- Job: stop a robot's battery from sliding forward out of its bay.
- Datum: top of the steel tray's floor, on its centreline, at the bay's front plane. The battery lies behind this plane, with 2.5 mm of play.
- Tray: a folded channel of 2.5 mm steel, 212 mm wide inside, with an inside bend radius of 2.5 mm at the foot of each side. The floor is unbroken here.
- Battery: 17 kg, 203 mm wide and 140 mm high, with 4 mm rounded edges at top and bottom.
- Load: a bump decelerates the robot at up to 21 m/s², so the battery pushes forward with about 350 N.
- Room: free for 19 mm ahead of the plane.
- The battery is lifted in and out from above.
- Indoors, dry. The tray is painted after this part is in place.
- 600 a year.

The battery pushes with 350 N and needs only a low stop, so a flat strip across the tray is enough. It is laser-cut from 2.5 mm S235, which welds readily to the tray and is painted with it.

The strip is 212 mm long, to meet both sides of the channel, and stands 24 mm high. That is well above the battery's 4 mm rounded edge, yet the battery need only be lifted a little to clear it.

If the whole push acts at the top edge and the strip is welded along its foot, the moment is 350 N x 24 mm = 8.4 N·m. The foot is 206 mm long between the cut corners, so the section modulus is 206 x 2.5² / 6 = 215 mm³, which gives 39 MPa, far under the yield of 235 MPa. No fold or rib is needed.

The two lower corners are cut off by 3 mm each way, so that the strip sits down on the floor without riding on the tray's bends.

The model, in build123d:

```python
"""Bay wall.

The brief's datum lies at (0, -46, 32.5) here; z points up, and the robot's front is toward -y.
"""

from build123d import *

def mirrored(half):
    """A whole outline from its right half."""
    return [*half, *[(-x, y) for x, y in reversed(half)]]


TRAY_T = 2.5
TRAY_Z = 30
TRAY_HALF = 106
BATTERY = (203, 229, 140)
BATTERY_Y = 71
BAY_PLAY = 2.5
BAY_WALL_H = 24
FLOOR_Z = TRAY_Z + TRAY_T
BAY_Y = (BATTERY_Y - BATTERY[1] / 2 - BAY_PLAY, BATTERY_Y + BATTERY[1] / 2 + BAY_PLAY)


def polygon(points, radius=0.0):
    with BuildSketch(mode=Mode.PRIVATE) as outline:
        with BuildLine():
            Polyline(*points, close=True)
        make_face()
        if radius:
            fillet(outline.vertices(), radius)
    return outline.sketch


def along_y(sketch, y0, y1):
    """A section in x and z, drawn out along y."""
    with BuildPart(mode=Mode.PRIVATE) as solid:
        extrude(Plane.XZ.offset(-y0) * sketch, y1 - y0, dir=(0, 1, 0))
    return solid.part


def bay_wall_outline(top):
    half, corner = TRAY_HALF, TRAY_T + 0.5
    return polygon(mirrored([(half - corner, FLOOR_Z), (half, FLOOR_Z + corner), (half, top)]))


with BuildPart() as wall:
    add(along_y(bay_wall_outline(FLOOR_Z + BAY_WALL_H), BAY_Y[0] - TRAY_T, BAY_Y[0]))

result = wall.part
```
